Two latches hold a pool cleaner's dirt tray under its lid, and the owner opens them by thumb, with about 25 N. In mm from the machine's centre and the pool floor (X outward, Z up), each swings 30° on a 2.5 mm pin along Y at x 179, z 97.5, in two lugs 3.3 thick at y ±19.8, whose front faces at x 183.5 above the pin and heels at x 183, z 88 can stop it. The tray's recess is 51 wide and reaches in to x 169.5; it offers a ledge facing down at z 78, from x 177.6 to 181, and at z 71 a rib on each side, with crests at y ±23.7 from x 175.3 to 175.8. Lifting puts 50 N on each latch and the seals add 15 N. Wet, sunny; 100,000 a year.

The latch must pull the tray up, hold it, and let go by thumb, so I mould it in acetal, which slides well and springs back; its life in the sun is still to be tested.

A hook 38 mm wide and 3.4 mm thick goes under the ledge. It bears outboard of the pin, so the load swings the latch shut instead of open. Even at the ledge's inner edge, 5 mm from the hook's root, 65 N stresses it by only about 4.4 MPa. A ramp, 2.2 mm high over 5 mm, draws the tray up as the latch swings in.

Two fingers, 1.4 mm thick and about 8.4 mm long, snap behind the side ribs with 1.3 mm barbs, of which 0.3 mm only bridges the play. Bending by the other 1 mm strains them by 1.5 × 1.4 × 1 / 8.4² = 3%. The face curves outward at its foot into a tab with a raised arrow for the thumb. A slide at each edge forms eye and finger.

The part in FreeCAD (millimetres):

```python
"""Latch."""

import FreeCAD as App
import Part
from FreeCAD import Vector
from math import radians, tan

DRAFT = 1
LEAST_DRAFT = 0.6
PLAY = 0.3  # running and slip fits between mouldings
RIM_R = 189
LATCH_X, LATCH_Z, LATCH_W, LATCH_T, LATCH_OPEN = 179, 97.5, 50, 2.6, 30
LATCH_FACE = ((186.6, 100), (185.6, 88), (185.2, 76), (186.8, 63), (191, 52))
LATCH_TAB_W, LATCH_WAIST_Z, LATCH_CORNER_R, LATCH_RIB, LATCH_PIN = 44, 69, 5, 3, 2.5
ARROW_SHAFT, ARROW_HEAD, ARROW_Z, ARROW_RISE = 8.5, 16, (75.5, 62, 55.5), 0.5  # the thumb's grip: widths; top, shoulders and point
LUG_FACE = 4.5
EYE_R = 3
SHELF_Z = 78
HOOK_X, HOOK_W, HOOK_T, HOOK_RAMP, HOOK_GAP = 172.5, 38, 3.4, (5, 2.2), 0.1  # as the latch swings in, its ramp draws the halves together by 3 mm
SNAP_X = 172
SNAP_Z = 71
SNAP_H = 6
SNAP_T = 1.4
BARB_X = 174.2
BARB = 1
BARB_LAND = 0.5
SNAP_Y = LATCH_W / 2 - LATCH_RIB + SNAP_T  # a finger's outer side


def slope(angle):
    return tan(radians(angle))


def prism(points, along):
    return Part.Face(Part.makePolygon(points + points[:1])).extrude(along)


def both_ways(edges, amount):
    """The profile in the XZ plane, extruded by amount to each side."""
    face = Part.Face(Part.Wire(edges))
    return face.extrude(Vector(0, amount, 0)).fuse(face.extrude(Vector(0, -amount, 0)))


def line(start, end):
    return Part.LineSegment(start, end).toShape()


def spline(points):
    curve = Part.BSplineCurve()
    curve.interpolate(points)
    return curve


def latch_face(behind=0):
    return [Vector(x - behind, 0, z) for x, z in LATCH_FACE]


def end_round(curve, z, inward, radius):
    """The arc between the latch's face and its flat end at height z, with the face's parameter and the end's point where it touches them."""
    edge = curve.toShape()
    low, high = edge.ParameterRange
    for _ in range(60):
        u = (low + high) / 2
        touch, along = edge.valueAt(u), edge.tangentAt(u)
        centre = touch + Vector(along.z, 0, -along.x) * radius
        if centre.z > z + inward * radius:
            low = u
        else:
            high = u
    end = Vector(centre.x, 0, z)
    middle = centre + (touch + end - centre * 2).normalize() * radius
    return u, end, Part.Arc(touch, middle, end).toShape()


def latch_rib_face(x):
    """How far out the drafted inner face of the rib along one edge lies at x."""
    return LATCH_W / 2 - LATCH_RIB - 0.1 + (LATCH_FACE[0][0] - x) * slope(DRAFT)


top, bottom, inner = LATCH_FACE[0][1], LATCH_FACE[-1][1], LATCH_FACE[0][0] - LATCH_T

front, back = latch_face(-ARROW_RISE), latch_face(LATCH_T / 4)
arrow = both_ways([spline(front).toShape(), line(front[-1], back[-1]), spline(back).toShape(), line(back[0], front[0])], ARROW_HEAD)
half = [(ARROW_SHAFT / 2, ARROW_Z[0]), (ARROW_SHAFT / 2, ARROW_Z[1]), (ARROW_HEAD / 2, ARROW_Z[1])]
outline = [(-y, z) for y, z in half] + [(0, ARROW_Z[2])] + half[::-1]
arrow = arrow.common(prism([Vector(0, y, z) for y, z in outline], Vector(RIM_R + 5, 0, 0)))

front, back = spline(latch_face()), latch_face(LATCH_T)
first, top_end, top_arc = end_round(front, top, -1, 0.7)
last, bottom_end, bottom_arc = end_round(front, bottom, 1, 0.7)
latch = both_ways([top_arc, front.toShape(first, last), bottom_arc, line(bottom_end, back[-1]), spline(back).toShape(), line(back[0], top_end)], LATCH_W)
lug = Part.makeBox(LUG_FACE, 4 * LATCH_W, 8, Vector(LATCH_X, -2 * LATCH_W, LATCH_Z))
latch = latch.cut(lug.rotated(Vector(LATCH_X, 0, LATCH_Z), Vector(0, 1, 0), LATCH_OPEN + LEAST_DRAFT))  # lies on the lugs when open

half = [(LATCH_TAB_W / 2, bottom), (LATCH_W / 2, LATCH_WAIST_Z), (LATCH_W / 2, top + 1)]
outline = prism([Vector(0, y, z) for y, z in half + [(-y, z) for y, z in half[::-1]]], Vector(RIM_R + 5, 0, 0))
corners = [e for e in outline.Edges if e.Length > RIM_R and e.CenterOfMass.z < bottom + 1]
latch = latch.common(outline.makeFillet(LATCH_CORNER_R, corners))

# the hook that carries the tray
land, knee, root = SHELF_Z - HOOK_GAP, HOOK_X + HOOK_RAMP[0], inner - 0.5
profile = [(root, land - HOOK_T), (root, land + (root - LATCH_X) * slope(LEAST_DRAFT)), (knee, land - (LATCH_X - knee) * slope(LEAST_DRAFT)),
           (HOOK_X, land - HOOK_RAMP[1]), (HOOK_X, land - HOOK_T + 0.4)]
hook = prism([Vector(x, -HOOK_W, z) for x, z in profile], Vector(0, 2 * HOOK_W, 0))
ends = []
for x in (HOOK_X - 1, root + 1):
    grow = (x - HOOK_X + 1) * slope(LEAST_DRAFT)
    y, z = HOOK_W / 2 + grow, 2 * HOOK_T + grow
    ends.append(Part.makePolygon([Vector(x, -y, land - z), Vector(x, y, land - z), Vector(x, y, land + z), Vector(x, -y, land + z), Vector(x, -y, land - z)]))
hook = hook.common(Part.makeLoft(ends, True, True))

# each edge carries an eye, and a barbed finger that snaps behind a rib of the tray
web = inner + 0.3
profile = [(LATCH_X, LATCH_Z + EYE_R - 0.5), (LATCH_X - EYE_R + 0.5, LATCH_Z), (LATCH_X + 1.5, SHELF_Z + 9), (web, SHELF_Z + 5), (web, top - 1.5)]
depth = LATCH_RIB + 1
eye = Vector(LATCH_X, LATCH_W / 2 - depth, LATCH_Z)
rib = prism([Vector(x, LATCH_W / 2 - depth, z) for x, z in profile], Vector(0, depth, 0))
rib = rib.fuse(Part.makeCylinder(EYE_R, depth, eye, Vector(0, 1, 0)))
rib = rib.cut(Part.makeCylinder((LATCH_PIN - 0.02) / 2, depth + 2, eye - Vector(0, 1, 0), Vector(0, 1, 0)))
near, far = SNAP_X, LATCH_FACE[0][0]
plan = [(near, latch_rib_face(near)), (far, latch_rib_face(far)), (far, LATCH_W), (near, LATCH_W)]
rib = rib.common(prism([Vector(x, y, SHELF_Z) for x, y in plan], Vector(0, 0, 30)))

peak, foot = SNAP_Y + PLAY + BARB, BARB_X + BARB + PLAY
plan = [(SNAP_X, latch_rib_face(SNAP_X)), (inner, latch_rib_face(inner)), (inner, SNAP_Y + 1), (inner - 3, SNAP_Y), (foot, SNAP_Y), (BARB_X, peak), (BARB_X - BARB_LAND, peak), (SNAP_X, SNAP_Y)]
finger = prism([Vector(x, y, SNAP_Z - SNAP_H / 2) for x, y in plan], Vector(0, 0, SNAP_H))

sides = [rib, finger] + [s.mirror(Vector(0, 0, 0), Vector(0, 1, 0)) for s in (rib, finger)]
result = latch.multiFuse([arrow, hook] + sides).removeSplitter()
Part.show(result)
```
